Each corner of a window robot needs a bumper that meets the window frame first and slides along it, with up to 70 N on one corner. The datum is the axis of an edge-sensing plunger, with x and y toward the two outer sides and heights from the glass. The plunger, up to 10.2 mm across, slides through the bumper. The frame is to be met 15 mm out in x and y. The chassis's flat underside is at 11 mm, with a recess 13.4 mm across and 1 mm deep round the axis, chamfered 0.3 mm, and a hole for a 2.2 mm screw at (-7, -7). A moving cloth plate surrounds the bumper; its opening is a 16.2 mm wide slot from (0, 0) to (-4, -4), an 11.7 mm neck toward the corner, and everything beyond 2.4 mm in both x and y. The yearly number is 200,000.

Sliding on painted and metal frames calls for acetal, moulded. The foot is a 1.6 mm plate at 5.2 mm above the glass. It follows the cloth plate's opening with 0.6 mm to spare.

The outer wall has 12 mm legs and an 8 mm corner. It leans in by 7°, so the line that touches the frame is at its foot, level with the plate that carries the load. The plate's 10.5 mm neck sees 70/(10.5 x 1.6) = 4 MPa, and about 13 MPa more in bending, since the push acts 0.8 mm below its middle.

A hub 13.2 mm across rises into the chassis's recess and locates the bumper. About 0.4 mm of its height bears, so 70 N press with about 13 MPa on average, before the screw helps. The hub's bore is 10.4 mm to let the plunger slide. A boss at (-7, -7) takes the single screw. The recess bears 6.3 mm above the push, so the bumper also tilts, with its corner toward the glass, and only this screw holds it against 70 x 6.3 = 440 N mm. Without help from friction at the frame, the strip of plate between hub and boss, 14.7 mm wide, would by itself see 440/(14.7 x 1.6²/6) = 70 MPa, over acetal's yield of about 65 MPa. So a rib 2 mm thick joins hub and boss, from the plate up to 10.8 mm above the glass, 0.2 mm clear of the chassis. Strip and rib together have a section modulus of about 15 mm³, and see 440/15 = 29 MPa. A plain boss would be too weak as well: the tilt would press its inner edge on the chassis, about 1.5 mm behind the screw's axis, so the screw would pull with 440/1.5 = 290 N and some 4 mm² of the boss's face would see 73 MPa. So a heel 6 mm wide stands behind the boss, out to 0.1 mm from the plate's inner end and up to the chassis at 11 mm. It bears on about 8.7 mm², 2.2 mm behind the screw's axis, with 440/2.2 = 200 N or 23 MPa. A pull test must show that the screw's thread in the boss holds these 200 N.

The model, in FreeCAD:

```python
"""Corner bumper. About its probe, for the corner toward +x and +y."""

import FreeCAD as App
import Part
from FreeCAD import Vector
from math import radians, sqrt, tan

SIDE = 216
THIN = 1.6
DRAFT = 1
FINE_DRAFT = 0.6
SMALL = 2.2  # thread-forming screws
PILOT = 1.75
UNDER_Z = 11
BUMPER_R = 8
BUMPER_Z = 5.2
BUMPER_TOP = 11
BUMPER_L = 12
BUMPER_LEAN = 7
BUMPER_WALL = 2.4
BUMPER_W, BUMPER_NECK = 15, 10.5
BUMPER_HEEL, BUMPER_SCREW = 4, 7  # in x and in y from the probe
BUMPER_RIB, BUMPER_HEEL_W = 2, 6  # they hold the bumper against tilting
PROBE_XY = 93
PROBE_D = 10.2
GUIDE_D = 13.2


def lean(height, draft=DRAFT):
    return abs(height) * tan(radians(draft))


def block(x, y, length, width, root, tip, draft=DRAFT):
    """Drafted pad or rib, centred on x and y, that has the given size at its root."""
    wires = []
    for z, inset in ((root, 0), (tip, lean(tip - root, draft))):
        dx, dy = length / 2 - inset, width / 2 - inset
        wires.append(Part.makePolygon([
            Vector(x - dx, y - dy, z),
            Vector(x + dx, y - dy, z),
            Vector(x + dx, y + dy, z),
            Vector(x - dx, y + dy, z),
            Vector(x - dx, y - dy, z),
        ]))
    return Part.makeLoft(wires, True, True)


def corner(reach, radius, root, tip, draft=DRAFT):
    """Drafted square from the probe to the rounded corner, with the given reach at its root."""
    wires = []
    for z, inset in ((root, 0), (tip, lean(tip - root, draft))):
        far, centre = reach - inset, reach - radius
        middle = centre + (radius - inset) * sqrt(0.5)
        start, end = Vector(far, centre, z), Vector(centre, far, z)
        wires.append(Part.Wire([
            Part.makeLine(Vector(0, 0, z), Vector(far, 0, z)),
            Part.makeLine(Vector(far, 0, z), start),
            Part.Arc(start, Vector(middle, middle, z), end).toShape(),
            Part.makeLine(end, Vector(0, far, z)),
            Part.makeLine(Vector(0, far, z), Vector(0, 0, z)),
        ]))
    return Part.makeLoft(wires, True, True)


def slot(x, width, root, tip, draft=DRAFT):
    """Drafted slot with its round ends about x (negative) and the origin."""
    wires = []
    for z, inset in ((root, 0), (tip, lean(tip - root, draft))):
        r = width / 2 - inset
        a, b = Vector(x, -r, z), Vector(0, -r, z)
        c, d = Vector(0, r, z), Vector(x, r, z)
        wires.append(Part.Wire([
            Part.makeLine(a, b),
            Part.Arc(b, Vector(r, 0, z), c).toShape(),
            Part.makeLine(c, d),
            Part.Arc(d, Vector(x - r, 0, z), a).toShape(),
        ]))
    return Part.makeLoft(wires, True, True)


def post(x, y, diameter, root, tip, draft=FINE_DRAFT):
    """Round post that has the diameter at its tip."""
    r = diameter / 2
    return Part.makeCone(r + lean(tip - root, draft), r, tip - root, Vector(x, y, root))


def pilot(x, y, size, mouth, floor, lead=0.3):
    """Hole for a thread-forming screw, with the pilot size at half its depth."""
    narrow = (size - lean(mouth - floor, FINE_DRAFT)) / 2
    wide = narrow + lean(mouth - floor, FINE_DRAFT)
    hole = Part.makeCone(narrow, wide, mouth - lead - floor, Vector(x, y, floor))
    entry = Part.makeCone(wide, wide + lead, lead, Vector(x, y, mouth - lead))
    return hole.fuse(entry)


def diagonal(shape):
    """Turns a shape that lies along x toward the corner."""
    return shape.rotated(Vector(0, 0, 0), Vector(0, 0, 1), 45)


def bumper_arm():
    """From the bumper's screw, round its probe, out to the corner; about the probe."""
    top = BUMPER_Z + THIN
    arm = slot(-BUMPER_HEEL * sqrt(2), BUMPER_W, BUMPER_Z, top)
    neck = block(BUMPER_L / 2, 0, BUMPER_L, BUMPER_NECK, BUMPER_Z, top)
    return diagonal(arm.fuse(neck).removeSplitter())


out, floor = SIDE / 2 - PROBE_XY, BUMPER_Z + THIN

bumper = block(out, out, 2 * BUMPER_L, 2 * BUMPER_L, BUMPER_Z, BUMPER_TOP)
bumper = bumper.common(corner(out, BUMPER_R, BUMPER_Z, BUMPER_TOP, BUMPER_LEAN))
bumper = bumper.cut(corner(out - BUMPER_WALL, BUMPER_R - BUMPER_WALL, BUMPER_TOP, floor))
bumper = bumper.fuse(bumper_arm()).removeSplitter()

# Rib from hub to boss, clear of the chassis, and the heel behind the boss, which bears on it; the bores are cut later
rib_l = 1.5 * BUMPER_SCREW
rib = diagonal(block(-rib_l / 2, 0, rib_l, BUMPER_RIB, floor, UNDER_Z - 0.2, FINE_DRAFT))

heel_x = -BUMPER_SCREW * sqrt(2) - BUMPER_HEEL_W / 2
heel_r = BUMPER_W / 2 - 0.1
heel = block(heel_x, 0, BUMPER_HEEL_W, BUMPER_HEEL_W, floor, UNDER_Z, FINE_DRAFT)
heel = heel.common(Part.makeCone(
    heel_r, heel_r - lean(UNDER_Z - floor, FINE_DRAFT), UNDER_Z - floor,
    Vector(-BUMPER_HEEL * sqrt(2), 0, floor)))
heel = diagonal(heel)

hub_r = GUIDE_D / 2
hub = Part.makeCone(hub_r + 0.1, hub_r, UNDER_Z + 0.7 - floor, Vector(0, 0, floor))
hub = hub.fuse(Part.makeCone(hub_r, hub_r - 0.3, 0.3, Vector(0, 0, UNDER_Z + 0.7)))

boss = post(-BUMPER_SCREW, -BUMPER_SCREW, 2 * SMALL + 0.2, floor, UNDER_Z)

for feature in (rib, heel, hub, boss):
    bumper = bumper.fuse(feature).removeSplitter()

bore_r, bore_h = (PROBE_D + 0.2) / 2, UNDER_Z + 1 - BUMPER_Z
bumper = bumper.cut(Part.makeCone(bore_r, bore_r + lean(bore_h, FINE_DRAFT), bore_h, Vector(0, 0, BUMPER_Z)))
bumper = bumper.cut(pilot(-BUMPER_SCREW, -BUMPER_SCREW, PILOT, UNDER_Z, BUMPER_Z))

result = bumper.removeSplitter()
Part.show(result)
```
